A 4 mm steel ball running in a cam groove is forced outward with up to about 525 N, and something has to back it up. The ball's centre lies 5.6 mm from the cam's axis. The backing surface is the inside of a round pocket, 10 mm from the same axis, and between them runs a radial hole of 4.02 mm. Groove depths differ by a few hundredths from one cam to the next, yet assembly must not depend on adjustment by feel. The ball turns against this part in grease. Each clamp uses three, so 9,000 a year.

At this load the seat must be hard, so the block is 42CrMo4: turned from bar, hardened and tumbled.

It is 3.9 mm across, to slide in the 4.02 mm hole. A 120 degree cone seats the ball on a ring 2 mm across and centres it. The back is crowned to 9.8 mm radius, just under the pocket's 10, so the block bears at its middle and not on its edges, however it has turned in the hole.

The nominal length of 2.96 mm fills the space from ball to wall. A screw behind each ball could take up the differences in groove depth, but would be set by feel. The blocks are instead sorted by their length over a ball in steps of 0.01 mm, and one is picked for each groove. Longer ones can later take up wear.

The part in build123d (millimetres):

```python
"""Push block. Its origin is the middle of the crowned back, 10 mm from the cam's axis; Z points away from that axis."""

import math
from build123d import *

BALL_D = 4
BALL_R = 5.6
POCKET_D = 20
BLOCK_D, BLOCK_EDGE = BALL_D - 0.1, 0.2
BLOCK_CROWN_R = POCKET_D / 2 - 0.2
BLOCK_SEAT_D, BLOCK_SEAT_ANGLE = 3, 120
BLOCK_SEAT_DEPTH = BLOCK_SEAT_D / 2 / math.tan(math.radians(BLOCK_SEAT_ANGLE / 2))
BLOCK_L = POCKET_D / 2 - BALL_R - BALL_D / 2 / math.sin(math.radians(BLOCK_SEAT_ANGLE / 2)) + BLOCK_SEAT_DEPTH
UP = (Align.CENTER, Align.CENTER, Align.MIN)
DOWN = (Align.CENTER, Align.CENTER, Align.MAX)


def rims(part, d, *heights):
    """The round edges of diameter d at these heights."""
    circles = part.edges().filter_by(GeomType.CIRCLE)
    return [e for e in circles if abs(2 * e.radius - d) < 1e-3 and any(abs(e.arc_center.Z - z) < 1e-3 for z in heights)]


with BuildPart() as block:
    Cylinder(BLOCK_D / 2, BLOCK_L, align=DOWN)
    chamfer(rims(block, BLOCK_D, -BLOCK_L), BLOCK_EDGE)
    with Locations((0, 0, -BLOCK_CROWN_R)):
        Sphere(BLOCK_CROWN_R, mode=Mode.INTERSECT)
    with Locations((0, 0, -BLOCK_L)):
        Cone(BLOCK_SEAT_D / 2, 0, BLOCK_SEAT_DEPTH, align=UP, mode=Mode.SUBTRACT)

result = block.part
```
